Parallel links raise the suction bars of a glass loader, and this bush lines the pivots of those links in arms and bars. Every housing is hollow, 76.2 mm wide, with a 22 mm hole through each of its 6.35 mm walls; the links stand 78.2 mm apart outside it, and their pin runs at 15.9 mm diameter and brings grease into the bush. Some housings hold a vacuum of -80 kPa, which must not leak through the pivot, and each pivot swings 25° under up to 5 kN; with 18 to a machine, 720 are needed a year.

Two short bushes would open the pivot to the vacuum inside the housing. One long tube through both walls shuts it off and also keeps the grease on the pin.

It is turned from phosphor bronze, which suits slow, greased swinging. Even if only the parts inside the walls carried, 5 kN on 2 x 6.35 x 16 mm would be 25 MPa.

The outside is 22.06 mm, a press fit. It goes in with sealant, as the first wall may score it and let air past. The bore is turned to 16 mm and closes by about 0.05 mm when pressed in, which leaves 0.05 mm of play on the pin.

At 77.8 mm long, the bush stands 0.8 mm proud at each side. The links then rub on bronze and not on the housing, with 0.4 mm of end play.

CAD program (build123d, mm):

```python
"""Link bush."""

from build123d import *

BUSH_PRESS = 0.06
LINK_PLAY = 1
ARM_W = 76.2
LINK_PIN_D = 16
LINK_BUSH_D = 22


def outline(points):
    """A polygon; a third number rounds that corner."""
    if sum(a[0] * b[1] - a[1] * b[0] for a, b in zip(points, [*points[1:], points[0]])) < 0:
        points = points[::-1]
    with BuildSketch() as sketch:
        Polygon(*[p[:2] for p in points], align=None)
        for x, y, radius in (p for p in points if len(p) == 3):
            fillet(sketch.vertices().sort_by_distance((x, y, 0))[0], radius)
    return sketch.sketch


def bush_profile(bore, outside, length, edge=0.5):
    r, big, h = bore / 2, outside / 2, length / 2
    return [(r + edge, -h), (big - edge, -h), (big, edge - h), (big, h - edge), (big - edge, h), (r + edge, h), (r, h - edge), (r, edge - h)]


LINK_BUSH_PROFILE = bush_profile(LINK_PIN_D, LINK_BUSH_D + BUSH_PRESS, ARM_W + 2 * LINK_PLAY - 0.4)

with BuildPart() as part:
    revolve(Plane.XZ * outline(LINK_BUSH_PROFILE), Axis.Z)

result = part.part
```
